This is the turning frame of a robot arm, 300 a year, and its dimensions run from the swing axis at floor level, x forward, y left, z up. Below, at z 290, it sits on a reducer output 340 mm across with twelve M16 screws on a 270 mm circle, around a 90 mm cable tube; a motor (180 mm flange, 114 pilot, four M12 on 200) stands at z 352, 148 mm out and 120° left of forward; the shoulder axis crosses at x 320, z 780, with a reducer case (395 mm, body 340, 24 M12 on 368) seated at y −22 facing right and a second such motor at y 83. A spring balancer 360 mm across hangs on trunnions at x −349, z 638, in two brackets on faces at y −403 and 15, each with four M16 screws 22 to 100 mm ahead of the trunnion and 85 to 145 mm below it, and pulls forward with 36 kN, from 8° below level to 32° above. The frame also holds a 36 mm stop pin, 278 mm ahead of the swing axis, that meets a block on the base just past 170° each way, and two 40 mm rubber buffers that stop the arm just past 65° back and 85° forward of upright. One 10 mm dowel stands in the joint with the reducer output, and two of 12 mm in that with each bracket.

Two load paths meet here: the shoulder's, and the balancer's pull. Nearly level, the pull acts 308 mm above the table's top and bends the posts with about 36 × 0.308 = 11 kN m. At 32° up it also lifts the trunnions, which lie about 170 mm behind the middle of the posts' feet, and there it bends them most: 36 × (0.308 × cos 32° + 0.17 × sin 32°) = 12.6 kN m.

I make both posts solid, and the table under them too; elsewhere the table is cored from below. The right post must lean outward, because its bracket face lies 403 mm from the axis and the table's rim ends at 286 mm. An open cast box between the posts, 84 mm high, ties them to each other and to the table and props the leaning one.

A barrel 428 mm across surrounds the shoulder reducer, with the motor pad on its far side, so both seats are bored on one axis. An arch and pockets take out iron between barrel and table.

Ductile iron in a sand mould allows solid posts and cored rooms in one piece. It is cast on its side, then milled on the table and both sides of the shoulder.

The gear on the swing motor's shaft has a hub 50 mm across that ends at z 299. A rough floor at z 298 would lie only 1 mm below it, and a sand casting can be out by more than that; so the floor of its well is milled to z 296, 60 mm across, which gives the hub 3 mm of room and leaves 6 mm of iron under it.

The lifting pad, 58° behind the barrel's top, is for the bare frame, about 220 kg. Its 3 mm of stock is milled off, and it has an M16 hole square to that face, threaded 24 mm deep, for a swivel lifting ring, whose screw would bend if the ring stood on the rough casting. The drilled hole ends 7 mm short of the shoulder reducer's oil.

The model, in FreeCAD:

```python
"""Frame."""

import math
import FreeCAD as App
import Part
from FreeCAD import Vector

SHOULDER_X, SHOULDER_Z = 320, 780
LIMITS = {"shoulder": (-65, 85)}
STOCK = 3  # on every machined face of a casting
DRAFT = math.tan(math.radians(1.1))
POINT = math.tan(math.radians(20))  # drill point of 140 degrees
PITCH = {3: 0.5, 4: 0.7, 5: 0.8, 6: 1, 8: 1.25, 10: 1.5, 12: 1.75, 16: 2, 20: 2.5, 24: 3}
CLEAR = {3: 3.4, 4: 4.5, 5: 5.5, 6: 6.6, 8: 9, 10: 11, 12: 13.5, 16: 17.5}
PLUG_D, PLUG_PITCH, PLUG_COLLAR = 20, 1.5, 25  # DIN 908 M20x1.5
PX = Vector(1, 0, 0)
PY = Vector(0, 1, 0)
NY = Vector(0, -1, 0)
PZ = Vector(0, 0, 1)
NZ = Vector(0, 0, -1)


class Motor:
    """An AC servo: z = 0 is its mounting face, the shaft points to +z."""

    def __init__(self, side, corner, pilot, circle, screw):
        self.side = side
        self.corner = corner
        self.pilot = pilot
        self.circle = circle
        self.screw = screw


class Reducer:
    """A two-stage cycloidal reducer: z = 0 is the seat of its case, the output looks to +z."""

    def __init__(self, outside, body, back, face, output, case_ring, output_ring):
        self.outside = outside
        self.body = body
        self.back = back
        self.face = face
        self.output = output
        self.case_ring = case_ring  # circle, count, screw
        self.output_ring = output_ring


MAIN_MOTOR = Motor(180, 26, 114, 200, 12)
SWING_REDUCER = Reducer(440, 380, 40, 90, 340, (412, 16, 12), (270, 12, 16))
SHOULDER_REDUCER = Reducer(395, 340, 70, 70, 300, (368, 24, 12), (250, 16, 16))
TUBE_D = 90
TUBE_COLLAR = 104
TUBE_COLLAR_H = 5
COLLAR_R = 250
SWING_SEAT_Z = 200
STOP_R = 278
STOP_D = 36
STOP_BOSS = 30
TABLE_Z = SWING_SEAT_Z + SWING_REDUCER.face
DISH_Z, RIM_Z, RIM_R = 330, 352, 286
SWING_MOTOR_R, SWING_MOTOR_ANGLE, SWING_MOTOR_Z = 148, 120, 352
BARREL_R, BARREL_FRONT = 214, -82
SHOULDER_SEAT_Y, SHOULDER_BACK, SHOULDER_MOTOR_Y = -22, 72, 83
LEG_FRONT = -126
SHOULDER_DAMPER_R, SHOULDER_DAMPER_Y, DAMPER_LEAD = 218, -108, 16  # degrees past the range
TRUNNION = (-349, -194, 638)
BRACKET_FOOT = 209
BRACKET_OUT = 231
BRACKET_DROP = 166
BRACKET_SCREWS = [(22, -85), (74, -85), (48, -145), (100, -145)]
BRACKET_DOWELS = [(18, -120), (96, -114)]


def plane(at, out):
    """The face through at that looks toward out; its x is the product's x, or y if it looks along x."""
    out = Vector(*out).normalize()
    along = PY if abs(out.x) > 0.7 else PX
    x = (along - out * along.dot(out)).normalize()
    return App.Placement(Vector(*at), App.Rotation(x, out.cross(x), out, "ZXY"))


def level(axis, height):
    if axis == "Y":
        return App.Placement(Vector(0, height, 0), App.Rotation(PX, 90))
    return App.Placement(Vector(0, 0, height), App.Rotation())


def polar(radius, angle):
    return radius * math.cos(math.radians(angle)), radius * math.sin(math.radians(angle))


def ring(at, out, circle, angles):
    """Points on a bolt circle: at these angles, or so many evenly, straddling the centre lines."""
    angles = [(k + 0.5) * 360 / angles for k in range(angles)] if isinstance(angles, int) else angles
    return [plane(at, out).multVec(Vector(*polar(circle / 2, a), 0)) for a in angles]


def oblong(u0, u1, v0, v1, r):
    """The corner circles of a rounded rectangle or a slot."""
    return list(dict.fromkeys([(u0 + r, v0 + r, r), (u1 - r, v0 + r, r), (u1 - r, v1 - r, r), (u0 + r, v1 - r, r)]))


def outline(circles, grow=0.0):
    """The wire of a band that runs anticlockwise round circles (u, v, r)."""
    circles = [(Vector(u, v, 0), r + grow) for u, v, r in circles]
    if len(circles) == 1:
        return Part.Wire([Part.makeCircle(circles[0][1], circles[0][0])])
    pairs = list(zip(circles, circles[1:] + circles[:1]))
    normals = [math.degrees(math.atan2((b - a).y, (b - a).x) - math.acos((r - s) / (b - a).Length)) for (a, r), (b, s) in pairs]
    edges = []
    for k, ((a, r), (b, s)) in enumerate(pairs):
        start, end = normals[k - 1], normals[k]
        sweep = (end - start) % 360
        edges.append(Part.Arc(*[a + Vector(*polar(r, start + sweep * t), 0) for t in (0, 0.5, 1)]).toShape())
        edges.append(Part.LineSegment(a + Vector(*polar(r, end), 0), b + Vector(*polar(s, end), 0)).toShape())
    return Part.Wire(edges)


def lofted(axis, sections):
    """A solid through sections (height, circles, grow)."""
    wires = [outline(circles, grow).transformed(level(axis, height).toMatrix()) for height, circles, grow in sections]
    return Part.makeLoft(wires, True, True).removeSplitter()


def edges_at(body, axis, heights):
    """The edges that lie level at one of these heights."""
    up = {"Y": PY, "Z": PZ}[axis]
    return [e for e in body.Edges if any(all(abs(v.Point.dot(up) - h) < 0.01 for v in e.Vertexes) for h in heights)]


def boss(axis, circles, *heights, edge=0, draft=DRAFT):
    """A drafted body from its root to its top, or from end through parting to end, with its free edges rounded."""
    root = heights[-2]
    body = lofted(axis, [(h, circles, -draft * abs(h - root)) for h in heights])
    if edge:
        ends = [h for h in (heights[0], heights[-1]) if h != root]
        body = body.makeFillet(edge, edges_at(body, axis, ends))
    return body


def spun(profile, at=(0, 0, 0), out=PZ):
    """A body of revolution from corners (r, z), or (r, z, radius) where one is rounded."""
    corners = [Vector(p[0], 0, p[1]) for p in profile]
    bends = []
    for k, p in enumerate(profile):
        corner = corners[k]
        if len(p) == 2:
            bends.append([corner])
            continue
        radius = p[2]
        before = (corners[k - 1] - corner).normalize()
        after = (corners[(k + 1) % len(corners)] - corner).normalize()
        half = before.getAngle(after) / 2
        reach = radius / math.tan(half)
        middle = corner + (before + after).normalize() * (radius / math.sin(half) - radius)
        bends.append([corner + before * reach, middle, corner + after * reach])
    edges = []
    for bend, following in zip(bends, bends[1:] + bends[:1]):
        if len(bend) == 3:
            edges.append(Part.Arc(*bend).toShape())
        edges.append(Part.LineSegment(bend[-1], following[0]).toShape())
    body = Part.Face(Part.Wire(edges)).revolve(Vector(0, 0, 0), Vector(0, 0, 1), 360)
    return body.transformed(plane(at, out).toMatrix())


def fused(bodies):
    body = bodies[0]
    for other in bodies[1:]:
        body = body.fuse(other).removeSplitter()
    return body


def holes(at, out, d, depth, pitch=0, reamed=False, sink=(0, 0)):
    """Holes whose mouths, or screw seats, lie at these points of a face that looks toward out."""
    core, deep = d, depth  # diameter and full depth of the drilled hole
    if pitch:  # tapped
        core, deep = round((d - pitch) * 10 + 0.01) / 10, depth + 2.5 * pitch
    elif reamed:
        core, deep = d - 0.3, depth + 0.5
    wide, high = sink  # counterbore or spot face: diameter, height above the mouth
    profile = [(0, -deep - POINT * core / 2), (core / 2, -deep), (core / 2, -depth), (d / 2, -depth), (d / 2, 0)]
    profile += [(wide / 2, 0), (wide / 2, high), (0, high)] if wide else [(0, 0)]
    profile = list(dict.fromkeys(profile))
    return [spun(profile, p, out) for p in at]


def seat(at, out, d, depth=0, lead=0, above=STOCK + 2):
    """A milled bore, or with no depth a round face; it clears all metal up to above."""
    r = d / 2
    mouth = [(r, -lead), (r + lead, 0), (r, 0)] if lead else []
    return [spun([(0, -depth), (r, -depth), *mouth, (r, above), (0, above)], p, out) for p in at]


def flat(at, out, w, h, r=32, above=STOCK + 2):
    """A milled face, or the floor of a pocket, with round corners."""
    cut = Part.Face(outline(oblong(-w / 2, w / 2, -h / 2, h / 2, r))).extrude(Vector(0, 0, above))
    return [cut.transformed(plane(p, out).toMatrix()) for p in at]


def tapped(at, out, size, depth):
    return holes(at, out, size, depth, PITCH[size])


def cleared(at, out, size, wall):
    """Clearance holes through a wall."""
    return holes(at, out, CLEAR[size], wall + 1)


def dowelled(at, out, d=10):
    """The reamed holes of dowels that stand across a joint, in the face that looks toward out."""
    return holes(at, out, d, d + 2.5, reamed=True)


def ports(at, out, depth, sunk):
    """Oil ports"""
    return holes(at, out, PLUG_D, depth, PLUG_PITCH, sink=(PLUG_COLLAR + 3, sunk))


def witness(at, out):
    """One of the two marks that stand in line when their axis is at zero"""
    return holes([at], out, 4, 4)


def motor_pad(axis, u, v, root, seat_height):
    half = MAIN_MOTOR.side / 2
    return boss(axis, oblong(u - half, u + half, v - half, v + half, MAIN_MOTOR.corner + 2), root, seat_height + STOCK)


def motor_seat(motor, at, out, wall):
    """Face, pilot bore and tapped holes for a motor; the holes stop short of the oil."""
    return (flat([at], out, motor.side + 3, motor.side + 3, motor.corner)
            + seat([at], out, motor.pilot, wall + 1, 1, 1)
            + tapped(ring(at, out, motor.circle, 4), out, motor.screw, 2 * motor.screw - 4))


def reducer_seat(reducer, at, out, mouth):
    """Shelf, pilot bore and tapped holes for a reducer's case."""
    circle, count, size = reducer.case_ring
    return (seat([at], out, reducer.outside + 3, above=mouth)
            + seat([at], out, reducer.body, 22, 1, 1)
            + tapped(ring(at, out, circle, count), out, size, max(2 * size, 18)))


def on_shoulder(y, radius=0, angle=0):
    """A point round axis 2; the angle runs forward from upright."""
    up, forward = polar(radius, angle)
    return SHOULDER_X + forward, y, SHOULDER_Z + up


def turned_on_shoulder(body, angle):
    """A body that is drawn upright round the origin, turned forward round axis 2."""
    return body.transformed(App.Placement(Vector(*on_shoulder(0)), App.Rotation(PY, angle)).toMatrix())


SWING_MOTOR_AT = (*polar(SWING_MOTOR_R, SWING_MOTOR_ANGLE), SWING_MOTOR_Z)
SWING_ANGLES = [SWING_MOTOR_ANGLE + 120 * k + a for k in range(3) for a in (33, 51, 69, 87)]  # between the reducer's three cranks
SWING_OUTPUT = ring((0, 0, TABLE_Z), PZ, SWING_REDUCER.output_ring[0], SWING_ANGLES)
SWING_DOWEL = dowelled(ring((0, 0, TABLE_Z), PZ, SWING_REDUCER.output_ring[0], [0]), NZ)
SWING_WELL_Z = TABLE_Z + 6  # milled, 3 below the hub of the motor's gear
SWING_MOTOR_SEAT = motor_seat(MAIN_MOTOR, SWING_MOTOR_AT, PZ, 21)
SHOULDER_SEAT = reducer_seat(SHOULDER_REDUCER, on_shoulder(SHOULDER_SEAT_Y), NY, SHOULDER_SEAT_Y - BARREL_FRONT + 2)
SHOULDER_MOTOR_SEAT = motor_seat(MAIN_MOTOR, on_shoulder(SHOULDER_MOTOR_Y), PY, 4)
SHOULDER_STOPS = [(LIMITS["shoulder"][0] - DAMPER_LEAD, 1), (LIMITS["shoulder"][1] + DAMPER_LEAD, -1)]
SHOULDER_DAMPERS = [tapped([on_shoulder(SHOULDER_DAMPER_Y, SHOULDER_DAMPER_R, a)], (polar(s, a)[0], 0, -polar(s, a)[1]), 8, 20) for a, s in SHOULDER_STOPS]
SWING_PORTS = [polar(100, a) for a in (270, 215)]  # oil is filled and sucked out through one, while the other vents
FRAME_PORTS = [ports([on_shoulder(SHOULDER_BACK - 2, 135, a) for a in (0, 180)], PY, 22, 8), ports([(x, y, DISH_Z - 3) for x, y in SWING_PORTS], PZ, 42, 6)]
DRAINS = holes(ring((0, 0, DISH_Z), PZ, 410, [50, 197, 272, 305]), PZ, 20, 50)
SHOULDER_WAY = 94  # for the input gear
STOP_SOCKET = seat([(STOP_R, 0, TABLE_Z + 3)], NZ, STOP_D, 44, above=1)
STOP_SCREW = cleared([(STOP_R + STOP_BOSS, 0, TABLE_Z + 17)], PX, 8, STOP_BOSS - STOP_D / 2)
POST_TOP = TRUNNION[2] - 58
POST_DOWELS = {s: dowelled([(TRUNNION[0] + x, TRUNNION[1] + s * BRACKET_FOOT, TRUNNION[2] + z) for x, z in BRACKET_DOWELS], (0, s, 0), 12) for s in (-1, 1)}
FRAME_POCKETS = [[(100, 562, 18), (170, 582, 14), (94, 694, 12)], [(358, 448, 9), (492, 626, 10), (380, 548, 11)]]
CRADLE_TOP, CRADLE_CORNER = 414, 12
CRADLE = [(304, -96, (-176, -188), (-226, 14)), (345, -122, (-244, -278), (-244, 14)), (CRADLE_TOP, -169, (-306, -370), (-306, 14))]
CRADLE_POCKET = [(DISH_Z - 1, -154, (-202, -128), (-202, -38)), (CRADLE_TOP, -193, (-268, -236), (-268, -38))]
PAD_TOP = SHOULDER_Z + 235
LIFT_ANGLE = -58
LIFT_AT = on_shoulder(28, PAD_TOP - SHOULDER_Z, LIFT_ANGLE)
LIFT_OUT = (polar(1, LIFT_ANGLE)[1], 0, polar(1, LIFT_ANGLE)[0])
FRAME_CUTS = [
    DRAINS,
    flat([(SHOULDER_X, -20, PAD_TOP)], PZ, 110, 130),  # calibration pad
    tapped([(SHOULDER_X + x, -36, PAD_TOP) for x in (-17, 17)], PZ, 8, 14),  # calibration holes
    flat([LIFT_AT], LIFT_OUT, 130, 110),  # lifting pad
    tapped([LIFT_AT], LIFT_OUT, 16, 24),  # for a swivel lifting ring; it stops short of the oil
    witness((SHOULDER_X, -52, PAD_TOP), PZ), witness((STOP_R + STOP_BOSS, 0, DISH_Z), PX),
    seat([(0, 0, TABLE_Z - 5)], NZ, SWING_REDUCER.output, 5, 1),  # table pilot
    tapped(SWING_OUTPUT, NZ, 16, 26), SWING_DOWEL,  # table screws
    STOP_SOCKET, STOP_SCREW,
    seat([(0, 0, TABLE_Z)], NZ, TUBE_COLLAR + 1, TUBE_COLLAR_H, above=1),  # collar seat
    seat([(0, 0, TABLE_Z + TUBE_COLLAR_H)], NZ, TUBE_D, DISH_Z - TABLE_Z, 1, 1),  # tube bore
    seat([(*SWING_MOTOR_AT[:2], TABLE_Z)], NZ, 32, 7, above=1),  # input gear way
    seat([(*SWING_MOTOR_AT[:2], SWING_WELL_Z)], PZ, 60),  # well floor
    SWING_MOTOR_SEAT, SHOULDER_SEAT, SHOULDER_MOTOR_SEAT, *FRAME_PORTS, *SHOULDER_DAMPERS,
]
for s, out in ((-1, NY), (1, PY)):
    y = TRUNNION[1] + s * BRACKET_FOOT
    FRAME_CUTS += [
        flat([(TRUNNION[0] + 60, y, TRUNNION[2] - BRACKET_DROP + 72)], out, 260, 150, 20, above=28),  # bracket pad
        tapped([(TRUNNION[0] + x, y, TRUNNION[2] + z) for x, z in BRACKET_SCREWS], out, 16, 38),  # bracket screws
        POST_DOWELS[s],
    ]


def cradle():
    """The open box under the balancer that ties the two posts to each other and to the table"""
    outside, pocket = [
        lofted("Z", [(z, [(*at, CRADLE_CORNER) for at in (right, (front, right[1]), (front, left[1]), left)], 0) for z, front, right, left in rows])
        for rows in (CRADLE, CRADLE_POCKET)]
    box = outside.cut(pocket)
    return box.makeFillet(3, edges_at(box, "Z", (DISH_Z - 1, CRADLE_TOP)))


def frame_skin():
    back, middle = SHOULDER_BACK + STOCK, TRUNNION[1]
    axis = [(SHOULDER_X, SHOULDER_Z, BARREL_R)]
    bodies = [
        spun([(0, TABLE_Z - 5), (COLLAR_R, TABLE_Z - 5, 6), (RIM_R, RIM_Z - 8, 6), (RIM_R, RIM_Z, 4), (RIM_R - 22, RIM_Z, 8), (RIM_R - 48, DISH_Z, 12), (0, DISH_Z)]),
        boss("Y", axis, BARREL_FRONT, 0, back, edge=6),
        boss("Y", [(86, 330, 24), (250, 330, 28), (330, 404, 24), (492, 630, 30), (320, 800, 170), (138, 850, 20), (80, 730, 20)], -70, 0, back - 9, edge=10),
        boss("Y", [(90, 332, 22), (246, 334, 26), (316, 404, 22), (408, 560, 16), (240, 566, 14), (90, 520, 22)], -40, LEG_FRONT, edge=8),
        boss("Y", [(116, 868, 8), (16, 748, 8), (70, 560, 8), (116, 760, 8)], -9, 0, 9, edge=3),  # rib behind the barrel
        motor_pad("Z", *SWING_MOTOR_AT[:2], DISH_Z - 10, SWING_MOTOR_Z),
        motor_pad("Y", SHOULDER_X, SHOULDER_Z, SHOULDER_BACK, SHOULDER_MOTOR_Y),
        boss("Z", oblong(STOP_R - STOP_BOSS, STOP_R + STOP_BOSS, -STOP_BOSS, STOP_BOSS, 20), 384, TABLE_Z + 3, draft=0),
        boss("Y", oblong(-34, 34, TABLE_Z + 2, RIM_Z - 2, 6), COLLAR_R - 8, RIM_R + 3),  # datum pad for machining
    ]
    # the two posts that carry the balancer: z, x from and to, distance from its middle from and to
    post = [(TRUNNION[2] - BRACKET_DROP - 42, -340, -170, 150, BRACKET_OUT), (TRUNNION[2] - BRACKET_DROP - 6, -366, -204, 176, BRACKET_OUT),
            (TRUNNION[2] - BRACKET_DROP + 12, -362, -214, 176, BRACKET_FOOT + 4), (POST_TOP, -372, -262, 180, BRACKET_FOOT + STOCK)]
    for s, foot in ((-1, [(300, -190, -60, -50, 6), (345, -262, -84, 30, 108)]), (1, [(300, -246, -150, 170, 226), (345, -282, -150, 172, 228)])):
        bodies.append(lofted("Z", [(z, oblong(a, b, *sorted((middle + s * c, middle + s * d)), 9), 0) for z, a, b, c, d in foot + post]))
    bodies.append(cradle())
    for angle, s in SHOULDER_STOPS:
        stop = boss("Y", oblong(*sorted((0, -s * 40)), 203, 242, 6), -20, SHOULDER_DAMPER_Y - 20, edge=3, draft=0)
        bodies.append(turned_on_shoulder(stop, angle))
    for angle, y0, y1 in ((0, -60, 20), (LIFT_ANGLE, -10, 66)):  # calibration and lifting pads
        pad = boss("Y", oblong(-32, 32, 202, PAD_TOP - SHOULDER_Z + STOCK, 7), y0, 0, y1, edge=3)
        bodies.append(turned_on_shoulder(pad, angle))
    return fused(bodies)


def reducer_room(reducer, at, out, mouth):
    """The cored pocket of a reducer, with stock on its shelf and pilot."""
    wide, pilot, back = reducer.outside / 2 - 2, reducer.body / 2, -reducer.back - 5
    return spun([(0, back), (pilot + 2, back, 3), (pilot + 2, -20), (pilot - STOCK, -16), (pilot - STOCK, STOCK), (wide, STOCK), (wide, mouth + 30), (0, mouth + 30)], at, out)


def frame_room():
    room = spun([(180, TABLE_Z - 20), (232, TABLE_Z - 20), (230, DISH_Z - 20, 10), (182, DISH_Z - 20, 10)])
    room = room.cut(boss("Z", [(*SWING_MOTOR_AT[:2], 66)], DISH_Z, TABLE_Z - 30, draft=0))
    room = room.cut(boss("Z", oblong(-RIM_R, 40, -RIM_R, 80, 20), DISH_Z, TABLE_Z - 30))  # the table is solid under the posts
    bodies = [
        room,
        reducer_room(SHOULDER_REDUCER, on_shoulder(SHOULDER_SEAT_Y), NY, SHOULDER_SEAT_Y - BARREL_FRONT),
        boss("Y", [(SHOULDER_X, SHOULDER_Z, MAIN_MOTOR.pilot / 2 - STOCK)], SHOULDER_MOTOR_Y + 30, SHOULDER_MOTOR_Y - 11),
        boss("Y", [(SHOULDER_X, SHOULDER_Z, SHOULDER_WAY / 2)], SHOULDER_MOTOR_Y, 0),
        boss("Y", [(106, 366, 26), (246, 366, 26), (284, 422, 26), (322, 512, 26), (215, 524, 30), (106, 492, 26)], LEG_FRONT - 20, SHOULDER_BACK - 26, edge=14),  # arch
        boss("Y", [(SHOULDER_X, SHOULDER_Z, BARREL_R - 18)], SHOULDER_SEAT_Y + 38, SHOULDER_SEAT_Y + 56, SHOULDER_BACK - 19, edge=8),
    ]
    for pocket in FRAME_POCKETS:
        bodies.append(boss("Y", pocket, SHOULDER_BACK + 30, -50, edge=6))
    bodies.append(boss("Z", [(0, 0, TUBE_D / 2 - STOCK)], TABLE_Z - 30, DISH_Z + 40))
    bodies.append(boss("Z", [(*SWING_MOTOR_AT[:2], MAIN_MOTOR.pilot / 2 - STOCK)], DISH_Z + 40, SWING_WELL_Z + STOCK, edge=8))
    return fused(bodies)


frame = frame_skin().cut(frame_room())
frame = frame.cut([cutter for feature in FRAME_CUTS for cutter in feature])

result = frame.removeSplitter()
Part.show(result)
```
